This is the floor of a quadcopter's frame; the rest of the aircraft is built up on it. Datum: aircraft centre, x left, y aft, in mm.

- Four arms, 19 wide, lie on top at 45°. Each has an M3 bolt 34 from the centre and a 4 mm dowel, fixed in this plate, at 10.
- M3 for side booms: (±25, 0), (±36, 0).
- M3 for the electronics stack: (±15.25, ±15.25).
- M3 for deck pillars: (±13, ±41), (±13, -155), (±13, 76.5).
- M3 for camera brackets: (±13, -174.5). Their feet reach y -179.
- M3 for the mast: (±14.5, 84.5). Its foot is 40 wide and ends at y 94.
- M2 for boards: (±11.5, -58), (±11.5, -141), (±10, 50.5), (±10, 70.5).
- 2.2 mm screws for the servo mount: (2.75, -174), (2.75, -155.5).

The front board, y -148.5 to -50.5, needs air from below. Full thrust pulls each arm's seat outward with 640 N. We build 6,000 a year.

The plate is flat and full of holes, so I rout it from 4 mm phenolic laminate, which is light and needs no mould. At an arm's bolt the 640 N pull gives 640 / (15.9 x 4) = 10 MPa, which is low for this sheet.

The body is a 36 mm strip, widened to 40 mm at the tail to carry the whole mast foot. A lobe follows each arm out to 50 mm from the centre, and a 12 mm lobe carries each boom out to 42 mm. Fillets of 4 and 6 mm ease the inner corners between lobes.

The holes differ by duty. Dowel holes are 3.97 mm, so that 4 mm dowels press in. Arm bolts get 3.1 mm, because they and the dowels set each arm's bearing. Other M3 holes are 3.2 mm, and the small screws get 2.4 mm. Three 14 x 20 mm windows under the front board let air in and leave 11 mm of plate on each side.

The part in build123d (millimetres):

```python
"""Lower plate."""

import math
from build123d import *

PLATE_T = 4
M3_HOLE, M2_HOLE = 3.2, 2.2
FITTED_HOLE = 3.1  # for the arms' M3 bolts
ARM_W = 19
DOWEL_SEAT = 3.97
DOWEL_R = 10
ARM_BOLT_R = 34
BODY_W, BODY_FRONT, BODY_REAR = 36, -179, 94
ARM_LOBE_R = 50
BOOM_LOBE_X = 42
BOOM_LOBE_W = 12
LOBE_FILLET = 6
WINDOW_W, WINDOW_L, WINDOW_YS = 14, 20, (-72, -98, -124)  # air to the power board
STANDOFF_X, MID_STANDOFF_Y, FRONT_STANDOFF_Y, REAR_STANDOFF_Y = 13, 41, -155, 76.5
BOOM_BOLT_XS = (25, 36)
MAST_FOOT_W = 40
MAST_FOOT_FROM = 79.5
MAST_BOLT_X = 14.5
MAST_BOLT_Y = 84.5
STACK_PITCH = 30.5
POWER_Y = -99.5
COMPUTER_HOLES = (23, 83)
VIDEO_Y = 60.5
VIDEO_PITCH = 20
BRACKET_SCREW_Y = -174.5
SERVO_X = 6.5
MOUNT_T = 7.5
MOUNT_SCREW_YS = (-174, -155.5)


def turned(x, y, angle):
    c, s = math.cos(math.radians(angle)), math.sin(math.radians(angle))
    return x * c - y * s, x * s + y * c


def both(x, y):
    return [(-x, y), (x, y)]


def four(x, y, about=0):
    return both(x, about - y) + both(x, about + y)


def outline(corners):
    """A face through corners (x, y, radius)."""
    with BuildSketch() as sketch:
        with BuildLine():
            Polyline(*[c[:2] for c in corners], close=True)
        make_face()
        for x, y, radius in corners:
            if radius:
                fillet(sketch.vertices().sort_by_distance((x, y, 0))[0], radius)
    return sketch.sketch


STACK_HOLES = four(STACK_PITCH / 2, STACK_PITCH / 2)
FRAME_BOLTS = four(*turned(ARM_BOLT_R, 0, 45))
DOWELS = four(*turned(DOWEL_R, 0, 45))
BOOM_SCREWS = [p for x in BOOM_BOLT_XS for p in both(x, 0)]
MID_STANDOFFS = four(STANDOFF_X, MID_STANDOFF_Y)
FRONT_STANDOFFS, REAR_STANDOFFS = both(STANDOFF_X, FRONT_STANDOFF_Y), both(STANDOFF_X, REAR_STANDOFF_Y)
END_STANDOFFS = FRONT_STANDOFFS + REAR_STANDOFFS
MAST_BOLTS = both(MAST_BOLT_X, MAST_BOLT_Y)
BRACKET_SCREWS = both(STANDOFF_X, BRACKET_SCREW_Y)
MOUNT_SCREWS = [(SERVO_X - MOUNT_T / 2, y) for y in MOUNT_SCREW_YS]
BOARD_HOLES = four(COMPUTER_HOLES[0] / 2, COMPUTER_HOLES[1] / 2)
BOARD_POSTS = [(x, POWER_Y + y) for x, y in BOARD_HOLES]
VIDEO_POSTS = four(VIDEO_PITCH / 2, VIDEO_PITCH / 2, VIDEO_Y)


def centre_plan(front, *tail):
    """The body from its front end to the corners of its tail, with a lobe for each arm and each boom."""
    slant = ARM_W / math.sqrt(2)
    lobes = [(BOOM_LOBE_X, BOOM_LOBE_W / 2, 5), (BOOM_LOBE_W / 2 + slant, BOOM_LOBE_W / 2, LOBE_FILLET), (*turned(ARM_LOBE_R, -ARM_W / 2, 45), 4),
             (*turned(ARM_LOBE_R, ARM_W / 2, 45), 4), (BODY_W / 2, BODY_W / 2 + slant, 4)]
    side = [(BODY_W / 2, front, 4), *[(x, -y, r) for x, y, r in lobes[::-1]], *lobes, *tail]
    return outline(side + [(-x, y, r) for x, y, r in side[::-1]])


with BuildPart() as plate:
    tail = [(BODY_W / 2, REAR_STANDOFF_Y, 4), (MAST_FOOT_W / 2, MAST_FOOT_FROM + 1, 4), (MAST_FOOT_W / 2, BODY_REAR, 3)]  # as wide as the mast's foot
    extrude(centre_plan(BODY_FRONT, *tail), amount=PLATE_T)
    with BuildSketch():
        with Locations(*[(0, y) for y in WINDOW_YS]):
            RectangleRounded(WINDOW_W, WINDOW_L, 3)
    extrude(amount=PLATE_T, mode=Mode.SUBTRACT)
    with Locations(*STACK_HOLES, *BOOM_SCREWS, *MID_STANDOFFS, *END_STANDOFFS, *MAST_BOLTS, *BRACKET_SCREWS):
        Hole(M3_HOLE / 2)
    with Locations(*FRAME_BOLTS):
        Hole(FITTED_HOLE / 2)
    with Locations(*DOWELS):
        Hole(DOWEL_SEAT / 2)
    with Locations(*BOARD_POSTS, *VIDEO_POSTS, *MOUNT_SCREWS):
        Hole(M2_HOLE / 2 + 0.1)

result = plate.part
```
